The spray bar on a cleaning robot is a stainless 304 tube. This part shuts one end of it for good, and holds that end up inside a plastic hood.
- Tube: 16 mm outside, 14 mm inside, cut square.
- Hood: its roof, 2.5 mm thick, rests on top of the bar. One M5 × 12 button-head screw comes down through it, 7 mm beyond the tube's end.
- Room inside the hood: 17 mm beyond the tube's end.
- Water at 4 bar inside; rain, sun and cleaning agents outside.
- The bar's nozzles must point the right way once the screws are in.
- Both ends of the bar are alike: 300 pieces a year.

Four bar on a 14 mm bore pushes with 0.4 × 154 = 62 N, so strength is no issue. The joint has to stay tight for years, and welding does that best. The plug is therefore 304, like the tube, turned from bar.

A 13.8 mm spigot, 12 mm long, centres it with 0.1 mm a side. The 14 mm head has the tube's own 16 mm diameter, so the weld runs round a flush seam and the hood's roof rests on both alike.

The M5 thread crosses the head at its middle, 7 mm from the tube, with 4.5 mm of metal on either side. It lies in solid material, so it can't open a leak. The screw has 9.5 mm left for it below the roof. The hole is drilled and tapped only after welding, when it can be lined up with the nozzles.

The part in build123d (millimetres):

```python
"""Bar plug. z runs along the bar, from the head's outer face into the tube, whose end is at z = 14; the screw's hole runs along y."""

from build123d import *

BAR_D = 16
BAR_WALL = 1
PLUG_HEAD = 14
X, Y, Z = Vector(1, 0, 0), Vector(0, 1, 0), Vector(0, 0, 1)
DOWN = (Align.CENTER, Align.CENTER, Align.MAX)


def at(x, y, z, way=Z, across=None):
    """A place whose z axis points along way."""
    return Location(Plane((x, y, z), z_dir=way, x_dir=across or (Y if abs(way.X) > 0.9 else X)))


def outline(*points):
    """A polygon; a point's third number rounds that corner."""
    area = sum(a[0] * b[1] - b[0] * a[1] for a, b in zip(points, points[1:] + points[:1]))
    with BuildSketch() as sketch:
        Polygon(*[p[:2] for p in points[::1 if area > 0 else -1]], align=None)
        for x, y, r in (p for p in points if len(p) > 2):
            fillet(sketch.vertices().sort_by_distance((x, y, 0))[0], r)
    return sketch.sketch


def turned(profile):
    """A body of revolution about z from (radius, z) points."""
    with BuildPart() as body:
        revolve(Plane.XZ * outline(*profile), Axis.Z)
    return body.part


def bore(d, depth, *places):
    """Round holes from each place along its -z."""
    with Locations(*places):
        Cylinder(d / 2, depth, align=DOWN, mode=Mode.SUBTRACT)


def shaft(steps, c=0.5):
    """Profile of a solid shaft from (diameter, end) steps that start at z = 0, with both ends chamfered."""
    points, z = [], 0
    for d, end in steps:
        points, z = points + [(d / 2, z), (d / 2, end)], end
    first, last = points[0][0], points[-1][0]
    return [(0, 0), (first - c, 0), (first, c), *points[1:-1], (last, z - c), (last - c, z), (0, z)]


BAR_PLUG = shaft([(BAR_D, PLUG_HEAD), (BAR_D - 2 * BAR_WALL - 0.2, PLUG_HEAD + 12)])

with BuildPart() as plug:
    add(turned(BAR_PLUG))
    bore(5, BAR_D, at(0, BAR_D / 2, PLUG_HEAD / 2, Y))

result = plug.part
```
